An air cylinder's piston needs a soft stop on each face, 10,000 a year in all. Heights are from the floor of the piston's recess.

- The recess is 39.6 mm wide and 1.6 mm deep, widened to 41 mm over its lowest 0.9 mm. The stop must hold itself in there.
- At first touch it keeps the piston's face 1.0 mm from a flat cover. Metal must not meet metal.
- A 26 mm hub passes through its middle.
- Each stop takes 0.9 J from the load while air pushes with 982 N. At rest it may carry 1,963 N.
- Air arrives outside the stop, at 0.5 MPa in a 50 mm bore, and must start a 589 N load from rest.
- It works in greased air, from -20 to 70 °C.

Only 1.0 mm is available to stop the load, so the ring is of hard NBR, 90 Shore A, which also suits grease. It is 2.6 mm thick: 1.6 mm in the recess and 1.0 mm proud. I estimate 0.7 mm of crush in a full blow, to be tested.

Its foot, 40.8 mm across and 0.8 mm high, snaps into the widened floor. The 30 mm hole leaves 2 mm round the hub for the rubber to bulge into.

A closed ring would keep air off the piston's middle. Outside its contact face, air could push with only about 400 N, less than the load. Four channels, 2 mm wide and 1 mm deep, let it through.

Compression moulding suits the shape. The foot is the widest part and lies at one end, so the mould parts under it, and any flash stays off the striking face.

The model, in FreeCAD:

```python
"""Bumper. Its foot, on z = 0, snaps under the lip of the piston's recess."""

import FreeCAD as App
import Part
from FreeCAD import Vector

RECESS_D = 39.6  # for a bumper, in both faces
RECESS_DEPTH = 1.6
UNDERCUT_D = 41
BUMPER_ID = 30  # leaves it room to bulge toward the hub
BUMPER_PROUD = 1
BUMPER_R = 0.5
BUMPER_PLAY = 0.2  # on the diameters of recess and undercut
BUMPER_FOOT = 0.8
CHANNELS = 4  # let air past a seated bumper
CHANNEL_WIDTH = 2
CHANNEL_DEPTH = 1
BUMPER_T = RECESS_DEPTH + BUMPER_PROUD

bumper = Part.makeCylinder((UNDERCUT_D - BUMPER_PLAY) / 2, BUMPER_FOOT)
bumper = bumper.fuse(Part.makeCylinder((RECESS_D - BUMPER_PLAY) / 2, BUMPER_T))
bumper = bumper.cut(Part.makeCylinder(BUMPER_ID / 2, BUMPER_T)).removeSplitter()
top_edges = [e for e in bumper.Edges if e.CenterOfMass.z > BUMPER_T - 0.01]
bumper = bumper.makeFillet(BUMPER_R, top_edges)

channel_length = RECESS_D - BUMPER_ID
channel = Part.makeBox(
    channel_length,
    CHANNEL_WIDTH,
    CHANNEL_DEPTH,
    Vector(
        (RECESS_D + BUMPER_ID) / 4 - channel_length / 2,
        -CHANNEL_WIDTH / 2,
        BUMPER_T - CHANNEL_DEPTH,
    ),
)
for i in range(CHANNELS):
    bumper = bumper.cut(channel.rotated(Vector(0, 0, 0), Vector(0, 0, 1), i * 360 / CHANNELS))

result = bumper
Part.show(result)
```
